Two of these parts, one at the front and one at the rear, lie under the 1.2 mm sheet deck of a syringe pump and tie together the two blocks of its drive, so that the deck need not carry the pusher's couple of 10.6 N·m. On both lines, 36 mm from the drive's centre line, the blocks' M4 screws come up through part and deck at 129.5 and 117.5 mm left of the drive's middle and at 82 and 129.5 mm right of it; the screws at 117.5 mm also hold a motor bracket, which slides against the part's underside and reaches up to 15 mm outward of the screw line. There is 273 mm between the housing's walls and 25 mm free outward of the screws, the space is dry at 4 to 40 °C, and 2,000 parts are needed a year.

This is a small beam that should cost little more than its stock. I saw it from 6061 aluminium angle, 25 × 20 × 3 mm, drill it and tumble it. In the dry housing it needs no coating.

If the two rails took the whole couple, each would see 5.3 N·m. With a section modulus of about 290 mm³ at a screw hole, that is 18 MPa. The standing leg gives most of that; a flat strip 3 mm thick would add little to the deck.

The leg points down on the outer side. Its inner face is 16 mm from the holes, so the motor bracket slides with 1 mm to spare.

The front rail is the rear one turned end for end. I therefore drill six 4.5 mm holes, at 82, 117.5 and 129.5 mm on both sides of the middle, and each rail uses four. The length of 271 mm leaves 1 mm at each wall.

CAD program (build123d, mm):

```python
"""Deck rail, drawn upside down: z = 0 is the face against the deck, y = 0 the leg's outer face, x = 0 the drive's middle."""

from build123d import *

DRIVE_L, END_L, HOLDER_L = 275, 33, 63.5
END_X, HOLDER_X = END_L - DRIVE_L / 2, DRIVE_L / 2 - HOLDER_L
RAIL_L, RAIL_W, RAIL_H, RAIL_T, RAIL_Y, RAIL_GAUGE = 271, 25, 20, 3, 36, 19  # two angles under the deck tie the blocks
END_SCREWS = [(x, y) for x in (-13, -25) for y in (-RAIL_Y, RAIL_Y)]  # the first pair holds the motor bracket too
HOLDER_SCREWS = [(x, y) for x in (8, 55.5) for y in (-RAIL_Y, RAIL_Y)]
DECK_SCREWS = [(END_X + x, y) for x, y in END_SCREWS] + [(HOLDER_X + x, y) for x, y in HOLDER_SCREWS]
RAIL_HOLES = sorted({s * x for x, _ in DECK_SCREWS for s in (-1, 1)})  # alike from both ends, so that one rail serves both sides
CLEAR = {2.5: 2.9, 3: 3.4, 4: 4.5, 6: 6.6}

with BuildPart() as rail:
    with BuildSketch(Plane.YZ):
        Rectangle(RAIL_W, RAIL_T, align=Align.MIN)
        Rectangle(RAIL_T, RAIL_H, align=Align.MIN)
    extrude(amount=RAIL_L / 2, both=True)
    with Locations(*[(x, RAIL_GAUGE) for x in RAIL_HOLES]):
        Hole(CLEAR[4] / 2)

result = rail.part
```
